This part turns a gripper's 12 mm piston stroke into 8 mm at each of two jaws, with up to 757 N of thrust. Measured from its centre with the jaws shut, the jaws' flat faces lie 7 mm above and below the axis, each with a groove 6 mm wide and 2.4 mm deep at 33.7° to the axis, the two crossed and each set 1.3 mm toward its own jaw. Behind, an 18 x 13.6 mm bronze way from 7 to 16 mm must bear all twist over the whole stroke, and a round recess, 22.5 mm across and 28.5 mm deep from the centre, lets the part turn with the head; a 7.8 mm shank passes through it from a 10 mm collar on the piston rod, at 13 mm behind, to a washer at 6.6 mm ahead.

Two ribs and a tail make up the part. It is milled from 16MnCr5, case hardened for the sliding faces and then ground.

The ribs are 5.96 mm wide and stand 2.42 mm proud, one above and one below, crossed at 33.7°. Each flank takes about 593 N, some 20 MPa with the jaws shut and more as they open and cover less of it. Reliefs 1.6 mm wide along the roots let the grinding wheel run out.

The tail, 17.96 x 13.56 mm, reaches 28 mm behind the centre. That still fills the bronze way when the wedge is 12 mm forward. Its long edges are cut to a 21.6 mm circle, so it can turn in the round recess.

An 8 mm bore floats on the shank, and a 10.4 mm counterbore, 15 mm deep, takes the collar and the rod's end.

The part in build123d (millimetres):

```python
"""Wedge. Two crossed ribs, one for each jaw. Their forces twist it, and its tail bears that in the wedge guide. The origin is midway between the ribs."""

import math
from build123d import *

WIDTH, HEIGHT = 60, 40
BREAK = 0.3
RUN = 0.04  # running fits, taken off the shaft
JAW_STROKE = 8
STROKE = 12  # of the piston
WEDGE_ANGLE = math.degrees(math.atan2(JAW_STROKE, STROKE))
FORK_X = 25
LINER_L = 9
LINER_X = FORK_X - LINER_L
WAY_W = 18
WAY_H = 13.6
JAW_X = 25.5
LEG_T = 13
LEG_Z = HEIGHT / 2 - LEG_T
GROOVE_W = 6
GROOVE_DEPTH = 2.4
WEDGE_X, WEDGE_L, WEDGE_W, WEDGE_T = JAW_X, 13, WAY_W - RUN, WAY_H - RUN
TAIL_X = LINER_X - STROKE
TAIL_L, TAIL_D = WEDGE_X - TAIL_X, 21.6  # its long edges are cut back to this circle
WEDGE_BORE, TAIL_BORE, TAIL_BORE_DEPTH = 8, 10.4, 15
COLLAR_X = TAIL_X + TAIL_BORE_DEPTH
RIB_W, RIB_TOP = GROOVE_W - RUN, LEG_Z + GROOVE_DEPTH - 0.2
RIB_Y = 1.3  # each rib lies toward its own jaw, to keep its hold when that is open
RELIEF_W, RELIEF_DEPTH = 1.6, 1
WEDGE_MID = WEDGE_X + WEDGE_L / 2
END_PLAY = 0.1
WASHER_X = WEDGE_X + WEDGE_L + END_PLAY
SHANK_L = WASHER_X - COLLAR_X
FRONT = (1, 0, 0)
BACK = (-1, 0, 0)
TOP = (0, 0, 1)
DOWN = (Align.CENTER, Align.CENTER, Align.MAX)


def lead_length(lead, angle):
    return lead / math.tan(math.radians(angle))


def seat(d, depth, lead=0.0, angle=45):
    """A flat-bottomed hole, down from the current locations, with a chamfer at its mouth."""
    Cylinder(d / 2, depth, align=DOWN, mode=Mode.SUBTRACT)
    if lead:
        Cone(d / 2, d / 2 + lead, lead_length(lead, angle), align=DOWN, mode=Mode.SUBTRACT)


def facing(way, *points):
    """Locations for holes that are entered from the side that way names."""
    return Locations(*[Plane(origin=p, z_dir=way).location for p in points])


def across_rib(origin, angle):
    """A plane square to a rib or groove that runs at that angle to x; its own x points up."""
    return Plane(origin=origin, x_dir=TOP, z_dir=Vector(FRONT).rotate(Axis.Z, angle))


tail_end = -WEDGE_L / 2 - TAIL_L
with BuildPart() as wedge:
    with BuildSketch(Plane.YZ.offset(tail_end)):
        Rectangle(WEDGE_W, WEDGE_T)
        Circle(TAIL_D / 2, mode=Mode.INTERSECT)
    extrude(amount=TAIL_L)
    chamfer(wedge.edges().group_by(Axis.X)[0], BREAK)
    Box(WEDGE_L, WEDGE_W, WEDGE_T)
    for side in (-1, 1):
        with BuildSketch():
            with Locations((0, side * RIB_Y)):
                Rectangle(WIDTH, RIB_W, rotation=-side * WEDGE_ANGLE)
            Rectangle(WEDGE_L, WIDTH, mode=Mode.INTERSECT)
        extrude(amount=side * RIB_TOP)
        chamfer(wedge.edges().group_by(Axis.Z)[-1 if side > 0 else 0].sort_by(SortBy.LENGTH)[-2:], BREAK)
        # Its rear corner is cut flush with the side
        with Locations((0, side * WEDGE_W, 0)):
            Box(WEDGE_L, WEDGE_W, HEIGHT, mode=Mode.SUBTRACT)
        # Grinding reliefs along the rib's roots and behind it
        with BuildSketch(across_rib((0, side * RIB_Y, side * WEDGE_T / 2), -side * WEDGE_ANGLE)):
            with GridLocations(0, RIB_W + RELIEF_W, 1, 2):
                SlotOverall(2 * RELIEF_DEPTH, RELIEF_W)
        extrude(amount=WIDTH / 2, both=True, mode=Mode.SUBTRACT)
        with BuildSketch(Plane.XZ):
            with Locations((-(WEDGE_L + RELIEF_W) / 2, side * WEDGE_T / 2)):
                SlotOverall(2 * RELIEF_DEPTH, RELIEF_W, rotation=90)
        extrude(amount=WEDGE_W / 2, both=True, mode=Mode.SUBTRACT)
    with facing(BACK, (tail_end, 0, 0)):
        seat(TAIL_BORE, TAIL_BORE_DEPTH, BREAK)
    with facing(BACK, (COLLAR_X - WEDGE_MID, 0, 0)):
        seat(WEDGE_BORE, SHANK_L, BREAK)

result = wedge.part
```
